This shaft carries the rotor of a small brushless wheel motor and links it to reducer, brake and encoder. Positions are in mm along the axis, from the rotor-side face of the reducer-end bearing, positive toward the reducer.

- Bearings 6001 (12 × 28 × 8) at 0 to 8 and at −54 to −46. Each inner ring needs a shoulder on the side toward the rotor.
- Magnet ring: bore 40, from −28 to −10, pushed on from the brake end.
- Reducer's sun gear: bore 10, from 13 to 29, with a 3 × 3 × 10 key centred at 20.
- Brake hub: bore 10, from −74 to −60, with the same key centred at −67.
- Encoder: bore 8, from −111.5 to −93, held by its own set screw.
- Torque 0.95 N m, 2.85 at peak, at 3,920 rpm; the brake holds 2 N m.
- The housing ends at −113.

Bought parts fix the seats, so the work lies in their order and fits. C45 bar is turned from both ends, and the diameters fall from the rotor outward: 40, 16, 12, 10, and 8 at the encoder. Every part then slides on from its own end.

A 43 collar, 3 wide, stops the magnet ring, which is bonded. At 2.85 N m the bond sees 142 N on 2,260 mm², under 0.1 MPa, so it needs no key. Between rotor and bearings the shaft is 16, which makes the bearing shoulders.

The journals are ground 0.01 over 12 for a light press. The 10 and 8 seats are 0.02 under, so gear, brake and encoder go on by hand.

Both keyways are 1.8 deep and face the same way, so they are milled in one clamping. At peak a key carries 2.85 / 0.005 = 570 N on 1.2 × 7 mm, 68 MPa, which C45 bears.

CAD program (CadQuery, mm):

```python
"""Rotor shaft, along z, with the reducer toward +z.

The brief's datum, the rotor-side face of the reducer-end bearing, is at z = 4 here: add 4 to the brief's positions.
"""

import math
import cadquery as cq

CARRIAGE_T = 46
ROTOR_BEARING, ROTOR_BEARING_Z = (12, 28, 8), (4, -CARRIAGE_T - 4)  # 6001
STACK_Z = (-24, -6)
MAGNET_BORE = 40
REDUCER_Z = 16
FLANGE_T = 10
BRAKE_Z = -CARRIAGE_T - FLANGE_T
BRAKE_L = 32
ENCODER_Z = BRAKE_Z - BRAKE_L
SHAFT_END = ENCODER_Z - 19.5
KEY, KEY_DEPTH, KEY_Z, KEY_SHAFT = (3, 10), 1.8, (24, BRAKE_Z - 7), 10  # DIN 6885 A 3 x 3 x 10
SLIP = 0.04
JOURNAL_PRESS = 0.01
KEY_PRESS = 0.02
LEAD_IN = 0.5


def chamfered(points):
    """A closed (diameter, z) profile in which a third number chamfers that corner."""
    out = []
    for k, p in enumerate(points):
        if len(p) == 2:
            out.append(p)
            continue
        for q in (points[k - 1], points[(k + 1) % len(points)]):
            part = p[2] / math.hypot((q[0] - p[0]) / 2, q[1] - p[1])
            out.append((p[0] + (q[0] - p[0]) * part, p[1] + (q[1] - p[1]) * part))
    return out


def turned(points):
    """Revolves a (diameter, z) profile about z."""
    profile = [(d / 2, z) for d, z in chamfered(points)]
    return cq.Workplane("XZ").polyline(profile).close().revolve(360, (0, 0, 0), (0, 1, 0))


SPIGOT_Z = 4 - CARRIAGE_T
WEB_Z = ROTOR_BEARING_Z[0]
JOURNAL = ROTOR_BEARING[0] + JOURNAL_PRESS
SHAFT = [(7.98, SHAFT_END, LEAD_IN), (7.98, BRAKE_Z - 16), (KEY_SHAFT - 0.02, BRAKE_Z - 16, LEAD_IN), (KEY_SHAFT - 0.02, BRAKE_Z),
         (JOURNAL, BRAKE_Z, LEAD_IN), (JOURNAL, SPIGOT_Z), (16, SPIGOT_Z), (16, STACK_Z[0]),
         (MAGNET_BORE - SLIP, STACK_Z[0], LEAD_IN), (MAGNET_BORE - SLIP, STACK_Z[1]), (MAGNET_BORE + 3, STACK_Z[1]), (MAGNET_BORE + 3, STACK_Z[1] + 3),
         (16, STACK_Z[1] + 3), (16, WEB_Z), (JOURNAL, WEB_Z), (JOURNAL, REDUCER_Z - 2, LEAD_IN),
         (KEY_SHAFT - 0.02, REDUCER_Z - 2), (KEY_SHAFT - 0.02, REDUCER_Z + 16, LEAD_IN)]
RADIAL = cq.Plane((0, 0, 0), (0, 0, 1), (0, 1, 0))  # faces along y, square to the shaft; its x is the shaft's z

shaft = turned([(0, SHAFT[0][1]), *SHAFT, (0, SHAFT[-1][1])])
keyways = (
    cq.Workplane(RADIAL)
    .workplane(offset=KEY_SHAFT / 2 - KEY_DEPTH)
    .pushPoints([(z, 0) for z in KEY_Z])
    .slot2D(KEY[1], KEY[0] - KEY_PRESS)
    .extrude(KEY[0])
)

result = shaft.cut(keyways)
```
